Cooling water has to reach the closed upper end of a hollow, turning crucible shaft and come back down the same bore. The bore is 22.5 mm across and ends 620 mm above the shaft's mouth, the datum. A rotary union at the mouth feeds the supply through an M12x1 female thread, 12 mm deep, whose floor is at 2 mm; the return leaves round it. At least 3 l/min must flow, at 3 bar and up to 50 °C. The part turns with the shaft at up to 50 rpm. We need 20 a year.

One straight pipe divides the bore into a way up and a way down. I choose 304L tube, 12 mm outside and 9 inside, because it resists the water and takes the union's M12x1 thread directly on its outside.

At 3 l/min the water rises at 0.8 m/s through 64 mm². The ring left around the pipe has 284 mm², so the return adds little resistance.

The pipe is 605 mm long. Seated at 2 mm, it ends at 607, 13 mm below the end of the bore. The water turns there through π x 9 x 13 = 370 mm², wider than either way, and still reaches the hot end.

It is sawn to length and threaded over 15 mm at one end, 3 mm more than the union's depth, so that it seats on the floor.

The part in OpenSCAD (millimetres):

```openscad
// Dip pipe. Comes down inside the shaft; the union is screwed onto its end a hand below the shaft's mouth, and then into the shaft.
// z = 0 is the pipe's lower end, which sits 2 mm above the shaft's mouth; z points up.

$fn = 96;

PEDESTAL_Z = 965;
PEDESTAL_SOCKET = 62;
CRUCIBLE_SHAFT_Z = 385;
SHAFT_SEAT = PEDESTAL_Z - CRUCIBLE_SHAFT_Z;
SHAFT_TIP = SHAFT_SEAT + PEDESTAL_SOCKET - 2;
DIP_PIPE_D = 12;
DIP_PIPE_BORE = 9;
DIP_PIPE_L = SHAFT_TIP - 35;
eps = 0.01;

module tube(d, bore, length) {
    difference() {
        cylinder(d = d, h = length);
        translate([0, 0, -eps])
            cylinder(d = bore, h = length + 2 * eps);
    }
}

tube(DIP_PIPE_D, DIP_PIPE_BORE, DIP_PIPE_L);
```
